A large measuring table is a welded steel box. Along its right edge, one piece must pass the weight from the ribs into two levelling mounts. Datum: table centre on the floor, x across, y along, z up.

- Mounts: M24 x 2 studs at x 850, y ±1,150, each with a lock nut bearing on the underside at z 60.5.
- Worst load: 45 kN on one mount.
- Cross ribs stand every 536 mm from y 0. They can be notched up to 35 mm deep between x 600 and 1,088.
- Side plate's inner face: x 1,088. End plates' inner faces: y ±2,138.
- The piece becomes part of the box before stress relief.
- 30 a year.

The mounts do not stand under a rib. Each is 78 mm from the rib at y 1,072, so this piece has to bridge between ribs. As a simple beam it sees 45,000 x 78 x 458 / 536 = 3.0 kN·m.

I use S235 flat, 400 x 25 mm, which welds to the rest of the box. Across the mount's hole that gives 3.0x10⁶ / (376 x 25² / 6) = 77 MPa if the full width works. A 12 mm flat would reach over 330 MPa and yield.

The 25 mm also gives the M24 x 2 thread more than a diameter of hold, so no welded-in nut is needed. The bar is sawn to 4,276 mm to fit between the end plates, and the two threads go right through. Nothing else is machined.

The model, in CadQuery:

```python
"""Right sole flat."""

import cadquery as cq

TABLE_W, TABLE_L, TABLE_TOP = 2200, 4300, 470
TOP_T, PLATE_T, WEB_H = 34.5, 12, 375
TOP_UNDER = TABLE_TOP - TOP_T
TABLE_UNDER = TOP_UNDER - WEB_H
INSIDE_X, INSIDE_Y = TABLE_W / 2 - PLATE_T, TABLE_L / 2 - PLATE_T
SOLE_W, SOLE_T = 400, 25  # flats under the ribs
SUPPORTS = [(850, -1150), (850, 1150), (-850, 80)]
ANTI_TIP = [(-850, -1700), (-850, 1700)]  # set 1 clear of the floor

side = 1

result = (
    cq.Workplane("XY", origin=(0, 0, TABLE_UNDER))
    .center(side * (INSIDE_X - SOLE_W / 2), 0)
    .rect(SOLE_W, 2 * INSIDE_Y)
    .extrude(SOLE_T)
    .faces(">Z")
    .workplane(origin=(0, 0, TABLE_UNDER + SOLE_T))
    .pushPoints([(x, y) for x, y in SUPPORTS + ANTI_TIP if x * side > 0])
    .hole(24)  # M24 x 2
)
```
